We need the piece that closes the right-hand end of a transformer tank's bottom tray. The tray is a U of 5 mm plate, 824 mm long. Heights here are from its underside. Between its sides it is 440 mm wide, its floor's upper face is at 5 mm, its inside corners have a 5 mm radius and its sides end at 87 mm.

The outer face must be flush with the tray's end, because the tank's thin end wall laps over the top 7 mm of it from outside.

The tray holds hot mineral oil. At worst the pressure is 0.25 bar at the floor. The end wall, 500 mm high under 0.22 bar, also pushes the top edge outward with about 5.5 N per mm of width. No oil may seep out. The tank stands outdoors from -25 to 40 °C. Quantity: 1,000 a year.

The tray and the end wall fix the outline, so the main choice is the thickness. I use a flat S235 plate, 440 × 82 mm, laser-cut, with its two lower corners rounded to 5 mm to follow the tray's bends. A close fit all round leaves an even seam for an oil-tight weld.

The plate is 5 mm thick. As a check I let it stand on the floor seam alone, with no help from the sides. The end wall's push gives 5.5 × 82 = 451 N mm per mm of width, and the oil gives 0.025 × 82² / 2 = 84. Divided by 5² / 6, that makes about 128 MPa, against a yield of 235 MPa. It also matches the tray's thickness, so both edges of the seam between them take the welding heat alike.

It needs no bends or holes. Paint follows welding.

The part in FreeCAD (millimetres):

```python
"""Pan end."""

import FreeCAD as App
import Part
from FreeCAD import Vector

TANK_W = 450
PAN_H = 87
PAN_T = 5

y = TANK_W / 2 - PAN_T
piece = Part.makeBox(PAN_T, 2 * y, PAN_H - PAN_T, Vector(-PAN_T / 2, -y, PAN_T))

# round the two bottom corners, along X
corners = [
    e for e in piece.Edges
    if abs(e.CenterOfMass.x) < 1e-6 and abs(e.CenterOfMass.z - PAN_T) < 1e-6
]
piece = piece.makeFillet(PAN_T, corners)

result = piece
Part.show(result)
```
